Top cover of the operator's console on a self-driving cleaning machine. It slopes up and forward by 13.5°. Datum: where its upper face crosses the plane of the back wall's outer face, at the mid-plane; u to the right, v up the slope.

- Console sides: 248 apart over their upper edges, leaning out by 11° below; they run to v 340. The back wall's top edge lies 42 below the datum, and the hood must shed water over it.
- Touch display: frame 246 × 174, body 205 × 145, centred at v 252, stuck on from above.
- Steering bush: 36 across at v 89. Round it, on a 50 circle, M4 screws at 90/210/330° and M6 stop screws at 30/150/270°.
- Speed knob: M22 neck at (−62, 64).
- A 6 mm steel plate, 220 × 86, is fixed to the hood's underside round the bush, and to nothing else. It takes the handle's 400 N and 40 N m.
- 400 a year.

The plate underneath stiffens the sheet round the handle. About 12 mm of bare hood is left on each side to pass the load on to the console sides, so 2 mm S235 should do, but it has to be load-tested. The hood is lasered and bent once, then powder coated with the welded console.

The top runs 340 mm up the slope. At the rear it turns down to 48 mm below the datum, which laps the back wall by 6 mm on the outside, so rain from a mop or a spilt bucket runs off. The skirt widens downward with the leaning sides.

The display's window is 206 × 146: half a millimetre round the body, with 14 to 20 mm of metal under the frame for its adhesive.

The bush passes a 36.5 mm hole. Its screws and the stops thread into the plate below, so the hood has clearance only, 4.5 and 6.2 mm. The knob's hole is 22.3. One laser program cuts them all in one setting, which keeps the two screw patterns true to each other.

The part in FreeCAD (millimetres):

```python
"""Console hood, drawn where it stands on the machine: x to the right, y level and forward, z up. The brief's datum is the origin of TOP, at (0, -620, 757); u and v are TOP's axes."""

import math
import FreeCAD as App
import Part
from FreeCAD import Vector


def sin(degrees):
    return math.sin(math.radians(degrees))


def cos(degrees):
    return math.cos(math.radians(degrees))


def tan(degrees):
    return math.tan(math.radians(degrees))


def holes(plane, spots, d, reach=8):
    """Holes through the wall that lies at a plane."""
    axis = plane.Rotation.multVec(Vector(0, 0, 1))
    return [Part.makeCylinder(d / 2, 2 * reach, on(plane, u, v, -reach), axis) for u, v in spots]


def pad(u, v, width, height, radius, reach=8):
    """A rounded rectangular block about (u, v), that reaches to both sides of the plane."""
    block = Part.makeBox(width, height, 2 * reach, Vector(u - width / 2, v - height / 2, -reach))
    return block.makeFillet(radius, [e for e in block.Edges if e.BoundBox.ZLength > reach])


def circle_of(d, count, start=0):
    return [(d / 2 * cos(start + k * 360 / count), d / 2 * sin(start + k * 360 / count)) for k in range(count)]


def about(centre, spots):
    return [(centre[0] + u, centre[1] + v) for u, v in spots]


CLEAR = {3: 3.4, 4: 4.5, 5: 5.5, 6: 6.6, 8: 9}


def on(plane, u, v, w=0):
    return plane.multVec(Vector(u, v, w))


THIN = 2
SLOPE = 13.5
CONSOLE_REAR = -620
TOP_HALF = 124
SEAM_LOW = 709
TOP = App.Placement(Vector(0, CONSOLE_REAR, 757), App.Rotation(Vector(1, 0, 0), SLOPE))  # the hood's upper face
TOP_LENGTH = 340
POST_V, SPEED_KNOB_AT = 89, (-62, 64)
DISPLAY_V = 252
DISPLAY_WINDOW = (206, 146)
BUSH_D = 36
BUSH_PCD = 50
BUSH_SCREWS, STOP_SCREWS = circle_of(BUSH_PCD, 3, 90), circle_of(BUSH_PCD, 3, 30)
BEARING_SCREWS, STEERING_STOPS = about((0, POST_V), BUSH_SCREWS), about((0, POST_V), STOP_SCREWS)

rear = CONSOLE_REAR - THIN

# The bent sheet: one thickness of radius inside the bend, two outside
inside, outside = THIN, 2 * THIN
bend_y = rear + outside
bend = Vector(-140, bend_y, 757 + (bend_y - CONSOLE_REAR) * tan(SLOPE) - outside / cos(SLOPE))
up = TOP.Rotation.multVec(Vector(0, 0, 1))
back = Vector(0, -1, 0)
middle = (up + back).normalize()

front_outer = on(TOP, -140, TOP_LENGTH)
front_inner = on(TOP, -140, TOP_LENGTH, -THIN)
low_outer = Vector(-140, rear, SEAM_LOW)
low_inner = Vector(-140, rear + THIN, SEAM_LOW)

section = Part.Wire([
    Part.LineSegment(front_outer, bend + up * outside).toShape(),
    Part.Arc(bend + up * outside, bend + middle * outside, bend + back * outside).toShape(),
    Part.LineSegment(bend + back * outside, low_outer).toShape(),
    Part.LineSegment(low_outer, low_inner).toShape(),
    Part.LineSegment(low_inner, bend + back * inside).toShape(),
    Part.Arc(bend + back * inside, bend + middle * inside, bend + up * inside).toShape(),
    Part.LineSegment(bend + up * inside, front_inner).toShape(),
    Part.LineSegment(front_inner, front_outer).toShape(),
])
sheet = Part.Face(section).extrude(Vector(280, 0, 0))

# The sides, seen from the rear
right = [(TOP_HALF + 9, SEAM_LOW), (TOP_HALF, 749), (TOP_HALF, 900)]
corners = right + [(-x, z) for x, z in reversed(right)]
sides = Part.makePolygon([Vector(x, -200, z) for x, z in corners + corners[:1]])
hood = sheet.common(Part.Face(sides).extrude(Vector(0, -500, 0)))

cuts = [pad(0, DISPLAY_V, *DISPLAY_WINDOW, 5).transformed(TOP.toMatrix())]
cuts += holes(TOP, [(0, POST_V)], BUSH_D + 0.5)
cuts += holes(TOP, BEARING_SCREWS, CLEAR[4])
cuts += holes(TOP, STEERING_STOPS, 6.2)
cuts += holes(TOP, [SPEED_KNOB_AT], 22.3)

result = hood.cut(cuts)
Part.show(result)
```
